When the encoder cable is plugged into our motor, the joint has to be watertight to IP67. The plug's sleeve slides over the socket's shroud, and needs rubber standing 0.45 mm proud of the shroud all round.

The shroud is a plastic rectangle of 11.8 x 7 mm with 2 mm corner radii. Round it runs a groove 0.55 mm deep and 1.2 mm high, whose middle is 2.4 mm below the rim. The seal goes on over the rim and must stay in place when the plug is pulled off. The socket runs at about 110 °C. One per motor, 40,000 a year.

To get over the rim the ring must stretch by about a tenth, and then close into its groove again. Silicone does that easily and stands the heat.

The section follows from the groove: 0.55 mm sunk and 0.45 mm proud make 1 mm in thickness. At 1 mm high it has 0.2 mm to spare in the groove, room for the rubber to move when the sleeve squeezes it. More than half of it sits below the surface, so the departing plug doesn't roll it out.

I mould it to the shroud's rounded rectangle, 10.7 x 5.9 mm inside. A round O-ring pulled over this shape would be thin at the corners and slack along the flats. The edges are rounded by 0.4 mm, so the sleeve rides up on them and doesn't catch.

The model, in FreeCAD:

```python
"""Plug seal. The green ring round the encoder shroud."""

import math

import FreeCAD as App
import Part
from FreeCAD import Vector

SIGNAL_SHROUD = (11.8, 7)
SIGNAL_SHROUD_R = 2
GREEN_CORD = 1
GREEN_GROOVE = 0.55


def rounded(size, radius, grow=0, at=(0, 0, 0)):
    """A rectangle with round corners, grown all round."""
    x, y = size[0] / 2 - radius, size[1] / 2 - radius
    arcs = []
    for i, (cx, cy) in enumerate([(x, y), (-x, y), (-x, -y), (x, -y)]):
        circle = Part.Circle(Vector(*at) + Vector(cx, cy, 0), Vector(0, 0, 1), radius + grow)
        arcs.append(Part.ArcOfCircle(circle, i * math.pi / 2, (i + 1) * math.pi / 2))
    edges = []
    for i, arc in enumerate(arcs):
        following = arcs[(i + 1) % 4]
        edges.append(arc.toShape())
        edges.append(Part.LineSegment(arc.EndPoint, following.StartPoint).toShape())
    return Part.Face(Part.Wire(edges))


grow = GREEN_CORD / 2 - GREEN_GROOVE
bottom = (0, 0, -GREEN_CORD / 2)
height = Vector(0, 0, GREEN_CORD)
outer = rounded(SIGNAL_SHROUD, SIGNAL_SHROUD_R, grow + GREEN_CORD / 2, bottom).extrude(height)
inner = rounded(SIGNAL_SHROUD, SIGNAL_SHROUD_R, grow - GREEN_CORD / 2, bottom).extrude(height)
seal = outer.cut(inner)
rims = [e for e in seal.Edges if abs(abs(e.CenterOfMass.z) - GREEN_CORD / 2) < 1e-4]
seal = seal.makeFillet(0.4 * GREEN_CORD, rims)

result = seal
Part.show(result)
```
